This gear takes a servo motor's torque into the two crank gears of a robot's elbow reducer. Distances run from the motor's mounting face.

- Motor shaft: 19 mm, ending at 35 mm, with a 6 mm key from 6 to 31 mm and an M5 thread in its end.
- Crank gears: two, 60 teeth, module 0.7, 20° pressure angle, their axes 28 mm to either side. Their faces lie from 72 to 80 mm.
- The reducer's bore is 36 mm from 21 mm onward. The gear goes in with the motor.
- Peak torque 7.2 N m, shared by both meshes; 3,400 rpm.
- Runs in grease. 200 a year.

The centres fix the count: 2 x 28 / 0.7 - 60 = 20 teeth. That pinion is only 15.4 mm over its tips, too small for a 19 mm shaft to pass, so it sits on a neck ahead of the shaft.

A 32 mm sleeve fits over the shaft and clears the reducer's bore by 2 mm all round. Past it the neck is 11.85 mm thick, just under the tooth roots, so the hob runs out freely. A long M5 screw through the middle draws the gear against the shaft's end. The hollow neck sees 7,200 / 312 = 23 MPa in torsion.

The teeth run from 71 to 79 mm and mesh over 7 mm. Each mesh carries 514 N, about 330 MPa at the tooth root, which calls for 16MnCr5 with case-hardened teeth.

The bore is blind but for the screw's hole, so no broach can pass: the keyway is slotted into a 4 mm relief at the bottom of the bore. The bore is ground last.

CAD program (build123d, mm):

```python
"""Elbow input gear."""

import math
from typing import NamedTuple
from build123d import *

LEAD = 0.5  # lead-in chamfer
BACKLASH = 0.1
CLEAR = {3: 3.4, 4: 4.5, 5: 5.5, 6: 6.6, 8: 9, 10: 11, 12: 13.5}


class Motor(NamedTuple):
    """An AC servo motor with a square flange."""
    name: str
    frame: float
    corner: float
    flange: float
    pcd: float
    screw: int
    screws: int
    pilot: float
    pilot_length: float
    shaft: float
    shaft_length: float
    stator: float  # from the flange to the end of each section
    brake: float
    length: float
    key: tuple  # width and length
    grams: int

    @property
    def large(self):
        """It has sockets, and a thread in its shaft's end; the smallest frame has flying leads."""
        return self.frame > 40

    @property
    def o_ring(self):
        """Bore and cord of the O-ring on its pilot, where it closes a grease room."""
        return self.pilot, self.pilot_length // 3


class Cycloid(NamedTuple):
    """A cycloidal reducer with two cranks, measured back from its output face."""
    name: str
    flange: float
    body: float
    carrier: float
    tail: float
    bore: float
    levels: tuple  # front of the case, both faces of its flange, its back, the carrier's back
    pcd: float
    module: float
    pinion: int
    wheel: int
    cord: float  # of its O-rings
    grams: int

    @property
    def cranks(self):
        return self.module * (self.pinion + self.wheel) / 2

    @property
    def rib(self):
        return self.cranks + CRANK_D / 2 + 1.5


SERVO = "AC servo motor 200 V {}, with oil seal, 24 V brake and absolute encoder"
MOTOR_80 = Motor(SERVO.format("750 W, 2.39 N m, up to 4500 rpm, 80 frame"), 80, 10, 8, 90, 6, 4, 70, 3, 19, 35, 88, 122, 150, (6, 25), 3000)
KEYWAY = {6: (3.5, 2.8), 5: (3, 2.3), 3: (1.8, 1.4)}  # DIN 6885: depth in the shaft and in the hub
RV_20 = Cycloid("cycloidal reducer size 20E, 121 to 1, 167 N m", 145, 124, 110, 96, 36, (8, 14, 34, 58, 65), 135, 0.7, 20, 60, 1.5, 4700)
CRANK_GEAR, CRANK_D = (6, 14), 14  # the gear's faces lie under the output face
ARM_FACE = 100  # the reducer's output face, from the robot's middle plane


class InputGear(NamedTuple):
    """A sleeve keyed on a motor's shaft, with the teeth at its tip; lengths run from the motor's flange."""
    motor: Motor
    reducer: Cycloid
    sleeve: float
    reach: float  # from the motor's flange to the reducer's output face

    @property
    def face(self):
        return self.reach - CRANK_GEAR[1] - 1, self.reach - CRANK_GEAR[0] - 1


GEAR_START, GEAR_SCREW, BROACH_RELIEF = 8, 5, (3.5, 4)
ELBOW_MOTOR_X = 14
ELBOW_GEAR = InputGear(MOTOR_80, RV_20, 32, ARM_FACE - ELBOW_MOTOR_X)


def outline(corners):
    """A polygon; a corner's third number rounds it, or chamfers it if it is negative."""
    with BuildSketch() as sketch:
        Polygon(*[corner[:2] for corner in corners], align=None)
        for x, y, size in (corner for corner in corners if len(corner) > 2):
            vertex = sketch.vertices().sort_by_distance((x, y, 0))[0]
            fillet(vertex, size) if size > 0 else chamfer(vertex, -size)
    return sketch.face() if sketch.face().normal_at().Z > 0 else -sketch.face()


def rectangle(x0, x1, y0, y1, r=0, top=None):
    """A rectangle with round corners; top is the radius of the upper two if it differs."""
    corners = [(x0, y0, r), (x1, y0, r), (x1, y1, top or r), (x0, y1, top or r)]
    return outline([corner if corner[2] else corner[:2] for corner in corners])


def disc(d, x=0, y=0):
    return Face(Wire.make_circle(d / 2, Plane((x, y, 0))))


def section(profile):
    """The half section of a round piece, from corners (radius, z)."""
    return Plane.XZ * outline(profile)


def teeth(module, count):
    """The outline of a 20 degree involute gear, with a tooth on +x."""
    pitch = module * count / 2
    base, tip, root = pitch * math.cos(math.radians(20)), pitch + module, pitch - 1.25 * module

    def involute(r):
        angle = math.acos(min(base / r, 1))
        return math.tan(angle) - angle

    def flank(r, k, side):
        angle = 2 * math.pi * k / count + side * ((math.pi * module - 2 * BACKLASH) / (4 * pitch) + involute(pitch) - involute(r))
        return r * math.cos(angle), r * math.sin(angle), 0

    foot, edges = max(base, root), []
    for k in range(count):
        for side in (-1, 1):
            edges.append(Edge.make_three_point_arc(*(flank(r, k, side) for r in (foot, (foot + tip) / 2, tip))))
            if foot > root:
                edges.append(Edge.make_line(flank(root, k, side), flank(foot, k, side)))
        edges.append(Edge.make_three_point_arc(*(flank(tip, k, side) for side in (-1, 0, 1))))
        edges.append(Edge.make_three_point_arc(flank(root, k, 1), flank(root, k + 0.5, 0), flank(root, k + 1, -1)))
    return Face(Wire(edges))


def tip_radius(module, count):
    return module * (count + 2) / 2


def keyway(motor):
    """The section of a hub's keyway, on +x."""
    return rectangle(0, motor.shaft / 2 + KEYWAY[motor.key[0]][1], -motor.key[0] / 2, motor.key[0] / 2)


def input_gear_profile(gear):
    """Sleeve, relief for the keyway's slotting tool, neck for the hob to run out, and the blank of the teeth."""
    bore, floor, rv = gear.motor.shaft / 2, gear.motor.shaft_length, gear.reducer
    tip, neck, hole = tip_radius(rv.module, rv.pinion), rv.module * (rv.pinion / 2 - 1.25) - 0.2, CLEAR[GEAR_SCREW] / 2
    relief = bore + BROACH_RELIEF[0]
    return [(bore, GEAR_START, -LEAD), (gear.sleeve / 2, GEAR_START, -LEAD), (gear.sleeve / 2, floor + 3.5, -2.5), (neck, floor + 5.5), (neck, gear.face[0] - 3), (tip, gear.face[0]), (tip, gear.face[1]),
            (hole, gear.face[1]), (hole, floor), (relief, floor), (relief, floor - BROACH_RELIEF[1]), (bore, floor - BROACH_RELIEF[1])]


gear = ELBOW_GEAR

with BuildPart() as part:
    extrude(Plane.XY.offset(gear.face[0] - 4) * teeth(gear.reducer.module, gear.reducer.pinion), amount=20)
    extrude(disc(gear.sleeve + 2), amount=gear.face[0] - 4)
    revolve(section(input_gear_profile(gear)), Axis.Z, mode=Mode.INTERSECT)
    extrude(keyway(gear.motor), amount=gear.motor.shaft_length - BROACH_RELIEF[1], mode=Mode.SUBTRACT)

result = part.part
```
